A lift truck's outer mast has two upright channel posts. Each needs local reinforcement on its back.

- **Datum:** floor for z; the post's rear edge for x, forward.
- **Post:** 118 mm from rear edge to front edge, 20 mm walls, flat back facing outward, top at z = 1,645.
- **Cross tie:** joins the post's rear face at z = 700 to 730.
- **Roller:** with the mast fully raised, a roller inside the post presses its rear flange backward with 11 kN at z = 1,001.
- **Bending:** the post carries 6.4 kN m from that height down.
- **Below:** the carriage's side plates cover the post's back up to z = 325.
- **Room:** at most 15 mm outward from the back, and 40 mm behind the rear edge.
- **Surroundings:** indoors; pallets may brush past.
- **Needed:** 300 a year, two to a truck.

The post itself carries the bending at about 70 MPa. What needs help is the rear corner, where the tie pulls and where the roller pushes the flange backward. A flat plate on the back, welded round, covers both places. I use 6 mm S355, laser cut.

It runs from z = 415, clear of the side plates, to 1,092 at the rear, so the tie at 700 and the roller at 1,001 both lie well within it. Up to about 830 its rear edge is set 7 mm in from the post's, which leaves a step for the weld. From 840 up it stands 21 mm past the post instead. That gives a corner for a weld against the rear flange itself, where the roller bears.

The front edge stops 80 mm from the post's rear edge, as the front flange isn't pushed here. The top slopes from 1,036 to 1,092, so that the added stiffness doesn't end at one level.

CAD program (build123d, mm):

```python
"""Post doubler. Backs the post where the tie meets it and where the raised mast's foot roller bears.
x is the truck's own: the post's rear edge lies at x = 755, and its back at y = 417."""

import math
from build123d import *

post_y = (370, 417)
doubler_outline, doubler_t = [(762, 415), (835, 415), (835, 1036), (734, 1092), (734, 840), (762, 827)], 6
Z = Vector(0, 0, 1)


def side_view(y):
    """Sketch x along the truck and y up; extrudes toward the right side."""
    return Plane.XZ.offset(-y)


def rounded_path(corners, closed=True):
    """Lines through corners (x, y), rounded where a corner is (x, y, radius)."""
    points, marks = [Vector(*c[:2]) for c in corners], []
    for k, corner in enumerate(corners):
        here, radius = points[k], corner[2] if len(corner) > 2 else 0
        if radius > 0:
            back, on = (points[k - 1] - here).normalized(), (points[(k + 1) % len(points)] - here).normalized()
            half = math.radians(back.get_angle(on)) / 2
            crown = here + (back + on).normalized() * radius * (1 / math.sin(half) - 1)
            marks.append((here + back * radius / math.tan(half), crown, here + on * radius / math.tan(half)))
        else:
            marks.append((here,))
    edges = []
    for k, mark in enumerate(marks):
        if len(mark) == 3:
            edges.append(Edge.make_three_point_arc(*mark))
        following = marks[(k + 1) % len(marks)][0]
        if (closed or k + 1 < len(marks)) and (following - mark[-1]).length > 1e-6:
            edges.append(Edge.make_line(mark[-1], following))
    return Wire(edges)


def shifted(corners, by, closed=True):
    """The same corners and radii, moved to the left of the way they run."""
    out, count = [], len(corners)
    for k, (x, y, *radius) in enumerate(corners):
        here = Vector(x, y)
        into = (here - Vector(*corners[k - 1][:2])).normalized() if closed or k else None
        on = (Vector(*corners[(k + 1) % count][:2]) - here).normalized() if closed or k + 1 < count else into
        into = on if into is None else into
        moved = here + Z.cross(into + on) * (by / (1 + into.dot(on)))
        out.append((moved.X, moved.Y, *(r - math.copysign(1, into.cross(on).Z) * by for r in radius)))
    return out


def counter_clockwise(corners):
    return corners if sum(a[0] * b[1] - b[0] * a[1] for a, b in zip(corners, [*corners[1:], corners[0]])) > 0 else corners[::-1]


class Outline(BaseSketchObject):
    """A face inside corners (x, y) or (x, y, radius), drawn in by inset."""

    def __init__(self, corners, inset=0, mode=Mode.ADD):
        corners = counter_clockwise(list(corners))
        super().__init__(Face(rounded_path(shifted(corners, inset) if inset else corners)), mode=mode)


with BuildPart() as doubler:
    with BuildSketch(side_view(post_y[1] + doubler_t)):
        Outline(doubler_outline)
    extrude(amount=doubler_t)

result = doubler.part
```
